- Joins two thin leads behind a toy's solar panel: one from the panel, clamped, and one leading away, soldered.
- Datum: the lower face of a plastic boss. A blind hole, 1.98 mm across and 2.9 mm deep, runs up into it.
- A coil spring, 3.6 mm outside and 3.0 mm inside, sits against the boss. It must be held at 2.8 mm long, where it pushes with about 0.9 N and clamps the panel's bared wire.
- The outgoing lead comes from below and is 0.7 mm over its sleeve. It is soldered before this piece goes into the plastic.
- Current: 0.15 A at 1.5 V.
- It must stay in for good, against the spring and a tug on the lead.
- Quantity: 200,000 a year.

The piece is a pin with a collar, so it is cold headed from 2 mm brass wire in two blows, with hardly any waste. Brass conducts and forms well; nickel plating keeps the contact clean and takes solder.

The collar is 4.2 mm across, wider than the 3.6 mm spring, and 0.7 mm thick. Above it the 2 mm shank first passes through the spring, which it centres with 0.5 mm all round. It then enters the boss by 2.7 mm, just short of the hole's end. A tapered tip starts it, and four rings rolled on the shank make the press fit permanent. A smooth 2.00 mm shank would be only 0.02 mm larger than the hole, which the scatter of a moulded hole can use up, so it might work loose. The rings lie from 3 to 5 mm above the collar and measure 2.1 mm over their crests, 0.12 mm more than the hole. The 1.9 mm grooves between them take up plastic that the crests push aside.

The spring and a tug both pull along the shank, so each ring has a gentle slope ahead and a steep back. Even in a hole 0.05 mm too wide, each back bears on π/4 × (2.10² − 2.03²) = 0.23 mm² of plastic. The hole's mouth is flared over its first 0.2 mm, so the lowest ring has hardly any plastic behind it and isn't counted. At 40 MPa the other three hold 27 N if the plastic closes fully behind them, and 14 N if it closes halfway. The spring pushes with 0.9 N, and so thin a lead breaks at about 12 N.

Below the collar a short stub has a hole 1 mm across and 1.5 mm deep. The stripped lead is soldered in there on the bench, so no heat reaches the plastic.

The model, in CadQuery:

```python
"""Terminal. Anchors a lead in a plastic boss for good: soldered on it first, then pressed in. Its flange presses the spring onto the panel's bared wire.

z runs up from the flange's upper face, which lies 2.8 mm below the boss's lower face. The shank's rings bite into the boss.
"""

import cadquery as cq

TERMINAL_D = 2
RING_D, GROOVE_D, RINGS_Z = 2.1, 1.9, (3, 3.5, 4, 4.5)  # rolled rings: over their crests, in their grooves, and where each steep back starts
RINGS = [step for z in RINGS_Z for step in ((GROOVE_D, z), (RING_D, z + 0.05))]
TERMINAL = [(TERMINAL_D, -2.4), (TERMINAL_D, -0.7), (4.2, -0.7), (4.2, 0), (TERMINAL_D, 0), (TERMINAL_D, RINGS_Z[0]), *RINGS,
            (TERMINAL_D, 5), (TERMINAL_D, 5.2), (TERMINAL_D - 0.6, 5.5)]
TERMINAL_BORE = (1, -0.9)

half = [(0, TERMINAL[0][1]), *[(d / 2, z) for d, z in TERMINAL], (0, TERMINAL[-1][1])]

terminal = (
    cq.Workplane("XZ")
    .polyline(half)
    .close()
    .revolve(360, (0, 0, 0), (0, 1, 0))
    .faces("<Z")
    .workplane(origin=(0, 0, 0))
    .hole(TERMINAL_BORE[0], TERMINAL_BORE[1] - TERMINAL[0][1])
)

result = terminal
```
